- In a servo-driven gripper, a pushrod swings a jaw's link. This part carries the rod's pivot clear of the link, level with the servo's arm.
- Datum: the link's back face. The pushrod's steel pivot sleeve, 4.97 mm outside, must start 5.2 mm behind it.
- The pushrod is acetal, 3 mm thick, with a 5 mm hole. It turns on the sleeve and needs a flat face beside it to run against.
- One M3 screw comes from behind through sleeve, this part and link (3.2 mm holes) into a threaded tie beyond.
- Load: 63 N across the axis in the middle of the rod, 6.9 mm from the link's face.
- 400 a year.

A short turned sleeve of 6061 aluminium does the job: 5.2 mm long and 8 mm across.

The bore is a plain 3.2 mm. The one screw can then squeeze rod sleeve, post and link against the tie; a thread in the post could hold them apart.

The diameter serves two purposes. The end face, 7.2 mm across inside its chamfer, overlaps the pushrod's 5 mm hole by 1.1 mm all round and guides the rod. It also keeps the joint closed. The rod's 63 N at 6.9 mm tries to tip the post with 435 N mm, and on this ring-shaped face about 400 N of screw tension prevents any gap. An M3 screw gives that readily.

Both faces are turned square to the bore, so the pivot stands upright on the link.

The model, in build123d:

```python
"""Drive post."""

from build123d import *

PITCH = {3: 0.5, 4: 0.7, 5: 0.8}
LEAD_IN = 0.4
STANDARD = dict(length=40.4, width=20, corner=2, ears=54.5, ear_t=2.5, pitch=(49.5, 10), hole=4.4, up=10, down=16.7, axis=10.1, collar=13, collar_h=1.6,
                spline=5.9, teeth=25, top=15.4, screw=3, head=3.2, floor=[(x, y) for x in (-27.8, 7.6) for y in (-7.5, 7.5)])
PALM_T = 12
SERVO_SINK = 4.5
LINK_T = 3
LINK_PLAY = 0.2
LINK_HOLE = 3.2
CRANK_T = 3
TIE_D = 8
GRIP_SERVO_Z = PALM_T / 2 - SERVO_SINK + STANDARD["ear_t"]
CRANK_Z = GRIP_SERVO_Z - STANDARD["top"] - CRANK_T
TIE_L = PALM_T + 2 * LINK_PLAY
DRIVE_POST_L = -CRANK_Z - TIE_L / 2 - LINK_T
BASE = (Align.CENTER, Align.CENTER, Align.MIN)
HANG = (Align.CENTER, Align.CENTER, Align.MAX)
FLIP = Rot(180, 0, 0)


def holes(points, d):
    with Locations(*points):
        Cylinder(d / 2, 400, mode=Mode.SUBTRACT)


def tapped(mouths, m, depth):
    """Blind threads; each mouth's z points out of its hole."""
    with Locations(*mouths):
        Cylinder(m / 2, depth, align=HANG, mode=Mode.SUBTRACT)
        Cylinder((m - PITCH[m]) / 2, depth + 3 * PITCH[m], align=HANG, mode=Mode.SUBTRACT)


length = DRIVE_POST_L
m = LINK_HOLE
depth = 0
d = TIE_D

with BuildPart() as bar:
    Cylinder(d / 2, length, align=BASE)
    chamfer(bar.edges().filter_by(GeomType.CIRCLE), LEAD_IN)
    if depth:
        tapped([Pos(0, 0, length), FLIP], m, depth)
    else:
        holes([(0, 0)], m)

result = bar.part
```
